Inside a small propeller motor, two ball bearings stand on opposite faces of a step in a 7075 aluminium housing. The step is 8 mm long, held within 0.02 mm, and has a 9.6 mm bore. This piece keeps the inner rings as far apart as the step keeps the outer ones, so that a 500 N screw clamp goes through the rings and not through the balls. The inner rings measure 5 mm inside and 6.9 mm outside; the outer rings start at 7.3 mm. A 4.99 mm shaft with a 0.3 mm end chamfer is pushed through afterwards, when nobody can see or reach the piece. It turns with the shaft at up to 20,000 rpm, in a motor that warms up. Supply 4,000 a year.

Length is what counts: 8 mm, with the end faces held within 0.02 mm, as the step is. I turn it from the housing's own alloy, 7075, so that both grow alike as the motor warms.

The ends are 6.8 mm across, smaller than the inner rings. Even when the piece lies 0.2 mm to one side, they stay clear of the outer rings. With the bore's edge chamfered, each end bears on about 11.7 mm², and 500 / 11.7 = 43 MPa is easy for this alloy.

A plain tube of that diameter could drop 1.4 mm off centre before the shaft arrives. So the middle swells to 9.2 mm, which limits the drop to 0.2 mm in the 9.6 mm bore. The shaft's chamfer and the 0.25 mm chamfer in the spacer's 5.1 mm bore then find each other. In use the shaft centres it, and the belly runs clear of the step.

The part in CadQuery (millimetres):

```python
"""Bearing spacer."""

import cadquery as cq

BEARING_W = 5
BEARING_Z = (2.5, 15.5)
SPACER_L, SPACER_BORE, SPACER_D, SPACER_NECK, SPACER_EDGE = BEARING_Z[1] - BEARING_Z[0] - BEARING_W, 5.1, 9.2, 0.5, 0.25  # as long as the step; its belly centres it for the shaft
COLLAR_D = 6.8


def half_section(points):
    """A sketch of (radius, z) points, to be revolved about z."""
    return cq.Workplane("XZ").polyline(points).close()


def spacer_end():
    """(radius, z) from the face that bears on an inner ring up to the belly."""
    return [(COLLAR_D / 2, 0), (COLLAR_D / 2, SPACER_NECK), (SPACER_D / 2, SPACER_NECK + (SPACER_D - COLLAR_D) / 2)]


half = [(SPACER_BORE / 2, SPACER_EDGE), (SPACER_BORE / 2 + SPACER_EDGE, 0), *spacer_end()]
spacer = half_section(half + [(r, SPACER_L - z) for r, z in reversed(half)]).revolve(360, (0, 0, 0), (0, 1, 0))

result = spacer
```
